- Rain that runs down a lid strut falls through an opening in the robot's rim plate. This part catches it and leads it to a drain tube.
- Datum: x from the robot's middle plane, y in the robot's length, z down from the plate's underside.
- Strut and brackets fill x 182 to 208.5, y -150 to 222, down to z 54. Nothing may touch them.
- The opening reaches from the cargo tub to x 209, and from y -64 to 224.
- Cargo tub wall at x 176. The trim on its edge has a lip above the plate, out to x 180.5, which sheds rain into the opening. A frame rail's inner face is at x 211; its underside is at z 20, with a slot for M5 nuts at x 221.
- Drain tube, bore 10, hangs at x 194, y 80.
- Load: its own weight and a little water. The robot stands level most of the time, with 10% ramps between.
- 40 a year.

The strut leaves a long, narrow space, and the trough has to fill it: 30 mm wide and 375 mm long inside, with 2 mm walls. That puts the outside at x 177 to 211, between tub and rail. A sloped floor, a spigot and side ears in one piece would need a mould. At 40 a year I print it in PA12, which doesn't mind water.

The floor starts 57 mm below the plate and falls 8 mm from both ends to a flat round the drain. That is about 2° over the longer run, so some water stays on a steep ramp until the robot is level again. The spigot is 10 mm outside, 7 inside and 12 long, to suit the tube.

Two ears, 24 mm wide and 4 thick, reach under the rail. Each has a 5.5 mm hole at x 221, so the gutter screws up into the slot from below.

The model, in OpenSCAD:

```openscad
/* Left gutter. It lies under the lip of the tub's trim, and hangs from the side rail by two ears.
Here z points up from the ground, and the rim plate's underside is at RIM_Z = 731. */

$fn = 96;
eps = 0.01;

TOP_Z = 733;
// the room inside the trough round each strut
GUTTER_X = [179, 209];
GUTTER_Y = [-151, 224];
GUTTER_Z = 674;
GUTTER_FALL = 8;
GUTTER_WALL = 2;
GUTTER_SCREWS = [-110, 180];
GUTTER_EAR = [24, 4];
DRAIN_Y = 80;
DRAIN = [10, 12];          // the tubes' bore and outside
DRAIN_SPIGOT = [7, 12];    // bore and length of their spigots
SHEET = 2;
PROFILE = 20;
POST_X = 221;
CLEAR_5 = 5.5;
RIM_Z = TOP_Z - SHEET;

GUTTER_DRAIN = [(GUTTER_X[0] + GUTTER_X[1]) / 2, DRAIN_Y];
GUTTER_FOOT = GUTTER_Z - GUTTER_FALL - GUTTER_WALL;

under = RIM_Z - PROFILE;
ear_w = GUTTER_EAR[0];
ear_t = GUTTER_EAR[1];


// The room of a trough under the rim plate, or with grow its outside. The floor falls from GUTTER_Z to a flat round the drain.
module trough(grow = 0, top = RIM_Z) {
    start = GUTTER_Y[0] - grow;
    end = GUTTER_Y[1] + grow;
    floor_z = GUTTER_Z - grow;

    translate([GUTTER_X[0] - grow, 0, 0])
        rotate([90, 0, 90])
            linear_extrude(GUTTER_X[1] - GUTTER_X[0] + 2 * grow)
                polygon([
                    [start, top],
                    [start, floor_z],
                    [DRAIN_Y - DRAIN[1] / 2, floor_z - GUTTER_FALL],
                    [DRAIN_Y + DRAIN[1] / 2, floor_z - GUTTER_FALL],
                    [end, floor_z],
                    [end, top]
                ]);
}

// An upright cylinder from start to end.
module rod(d, start, end, at) {
    translate([at[0], at[1], start])
        cylinder(d = d, h = end - start);
}


difference() {
    union() {
        trough(GUTTER_WALL);
        rod(DRAIN[0], GUTTER_FOOT - DRAIN_SPIGOT[1], GUTTER_FOOT + GUTTER_WALL / 2, GUTTER_DRAIN);
        for (y = GUTTER_SCREWS)
            translate([GUTTER_X[1], y - ear_w / 2, under - ear_t])
                cube([POST_X + 8 - GUTTER_X[1], ear_w, ear_t]);
    }
    trough(top = RIM_Z + eps);
    rod(DRAIN_SPIGOT[0], GUTTER_FOOT - DRAIN_SPIGOT[1] - eps, GUTTER_Z, GUTTER_DRAIN);
    for (y = GUTTER_SCREWS)
        rod(CLEAR_5, under - ear_t - eps, under + eps, [POST_X, y]);
}
```
